Left side of a small table drawer, 40 a year. Datum: its outer face at x = 0, inward positive; y back from the drawer's face; z up from the front's lower edge.

- Apron that guides it: x = −0.4. Runner below: z = −0.5. Kicker above: z = 71. Frame's back: y = 399.
- Drawer front: back face at y = 19, with three dovetail sockets, y 11–19, centred z = 10, 35 and 60; 12 mm wide at the bottom, 8 at the mouth, round on the inner side.
- Drawer back: 12 mm thick, y 356–368, its end at x = 5.1.
- Bottom: 4 mm plywood, z 8–12, its edge at x = 5.6.

The drawer weighs 39 N loaded, 30 N of it contents, and opens 250 mm. This side then bears about 30 N at the frame's front edge and pushes up about 11 N at its tail. It slides in and out daily, and people also take it right out and refit it.

Opening 250 mm while the tail stays held asks for length: at 380 mm, 130 mm is still in the frame, and 19 mm stays free behind.

Pine, 9 mm thick, is light and cheap and carries 30 N on edge without trouble. The grooves for bottom and back are 4 mm deep, leaving a 5 mm web. The bottom's groove is 4.4 mm high, so that the plywood can lie loose.

The side is 70.5 mm high. It reaches 0.5 mm below the front, so the drawer rides on its sides and the front doesn't scrape. Above, 1 mm stays free under the kicker.

Three tails, 0.2 mm narrower than their sockets for glue, are rounded on the inner side, as the sockets are. The rear corners are cut back 8 x 2 mm as a lead-in, so the drawer finds its way home. Running faces are waxed.

CAD program (CadQuery, mm):

```python
"""Left drawer side."""

from math import radians, tan
import cadquery as cq

OPENING_H = 71.5
GLUE_GAP = 0.2
DRAWER_GAP, FRONT_RISE = 1, 0.5  # over and beside the front; the sides carry it clear of the lower rail
DRAWER_H = OPENING_H - DRAWER_GAP - FRONT_RISE
DRAWER_L = 380
FRONT_T, SIDE_T, BACK_T, BOTTOM_T, BOTTOM_Z, BACK_Y = 19, 9, 12, 4, 8, 356
GROOVE_DEEP = 4
GROOVE_PLAY = 0.2
TAIL_W, TAIL_L, TAIL_ANGLE, TAIL_ZS = 12, 8, 76, (10, 35, 60)  # half-blind dovetails
SIDE_WEB, TAIL_FLARE = SIDE_T - GROOVE_DEEP, TAIL_L / tan(radians(TAIL_ANGLE))
SIDE_ZS, LEAD_L, LEAD_H = (-FRONT_RISE, DRAWER_H), 8, 2  # the sides' rear corners are cut back as a lead-in


def block(x, y, z):
    """A box between the two limits given for each axis."""
    return (
        cq.Workplane("XY")
        .box(x[1] - x[0], y[1] - y[0], z[1] - z[0], centered=False)
        .translate((x[0], y[0], z[0]))
    )


def about(size, middle=0):
    return middle - size / 2, middle + size / 2


GROOVE_ZS = about(BOTTOM_T + 2 * GROOVE_PLAY, BOTTOM_Z + BOTTOM_T / 2)


def tail(width):
    """A dovetail at z = 0: flat flanks toward -x, and round on the other side, as the cutter leaves them."""
    wide, narrow = width / 2, width / 2 - TAIL_FLARE
    tip = FRONT_T - TAIL_L
    flat = (
        cq.Workplane("YZ")
        .polyline([(tip, -wide), (FRONT_T, -narrow), (FRONT_T, narrow), (tip, wide)])
        .close()
        .extrude(SIDE_WEB)
    )
    rounded = (
        cq.Workplane("XY", origin=(SIDE_WEB, 0, 0))
        .polyline([(0, tip), (-wide, tip), (-narrow, FRONT_T), (0, FRONT_T)])
        .close()
        .revolve(360, (0, 0, 0), (0, 1, 0))
        .intersect(block((SIDE_WEB, SIDE_T), (0, DRAWER_L), about(2 * width)))
    )
    return flat.union(rounded)


low, high = SIDE_ZS
side = (
    cq.Workplane("YZ")
    .polyline([
        (FRONT_T, low), (DRAWER_L - LEAD_L, low), (DRAWER_L, low + LEAD_H),
        (DRAWER_L, high - LEAD_H), (DRAWER_L - LEAD_L, high), (FRONT_T, high),
    ])
    .close()
    .extrude(SIDE_T)
)

dovetail = tail(TAIL_W - GLUE_GAP)
for z in TAIL_ZS:
    side = side.union(dovetail.translate((0, 0, z)))

result = (
    side
    .cut(block((SIDE_WEB, SIDE_T), (0, DRAWER_L), GROOVE_ZS))
    .cut(block((SIDE_WEB, SIDE_T), about(BACK_T + GLUE_GAP, BACK_Y + BACK_T / 2), SIDE_ZS))
)
```
